The cable socket of a duct robot sits in a hollow metal cap on the robot's lid. Dust must not get in between the two.

- The cap's underside is a pad of 55 x 43 mm, corner radius 4 mm, with a cavity of 50 x 30 mm, corner radius 4.5 mm, in its middle.
- The pad enters a recess of 55.3 x 43.3 mm in the lid and stops 1.6 mm above its floor.
- Two M3 screws come up through the lid into the pad, on the pad's short centreline, 18 mm either side of the middle.
- A wired plug must drop through the cavity during assembly.
- The joint must reach IP54 in dry dust.
- Yearly need: 60 pieces, without special tooling.

Cap and lid meet metal to metal, with 1.6 mm left for the seal, so a 2 mm EPDM sheet is compressed by 20%.

The outline copies the pad, 55 x 43 mm, and fits the recess with 0.15 mm to spare on each side, which locates it. The opening copies the cavity, 50 x 30 mm, so the plug passes freely.

This leaves bands of 2.5 mm along two sides and 6.5 mm along the other two. The screws go through the wide bands in 3.4 mm holes, with 1.3 mm of rubber toward the cavity and 1.8 mm toward the outside. Each screw is thus ringed by compressed rubber, and its hole opens no path for dust.

Laser cutting makes outline, opening and holes in one pass with no die.

The part in FreeCAD (millimetres):

```python
"""Housing gasket."""

import FreeCAD as App
import Part
from FreeCAD import Vector

CLEAR = {2: 2.2, 3: 3.4, 4: 4.5, 5: 5.5}
GASKET_T = 2
TURRET_W = 58
TURRET_L = 46
TURRET_WALL = 4
TURRET_RIM = 1.5
TURRET_PAD_R = 4
TURRET_ROOM_W = TURRET_W - 2 * TURRET_WALL
TURRET_ROOM_L = 30
TURRET_ROOM_R = 4.5
TURRET_SCREWS = [(0, -18), (0, 18)]


def rounded(w, h, r, t):
    """A centred plate with round corners, standing on z = 0."""
    plate = Part.makeBox(w, h, t, Vector(-w / 2, -h / 2, 0))
    corners = [e for e in plate.Edges if e.BoundBox.ZLength > t / 2]
    return plate.makeFillet(r, corners)


pad = rounded(TURRET_W - 2 * TURRET_RIM, TURRET_L - 2 * TURRET_RIM, TURRET_PAD_R, GASKET_T)
room = rounded(TURRET_ROOM_W, TURRET_ROOM_L, TURRET_ROOM_R, GASKET_T)

gasket = pad.cut(room)
for x, y in TURRET_SCREWS:
    gasket = gasket.cut(Part.makeCylinder(CLEAR[3] / 2, GASKET_T, Vector(x, y, 0)))

result = gasket
Part.show(result)
```
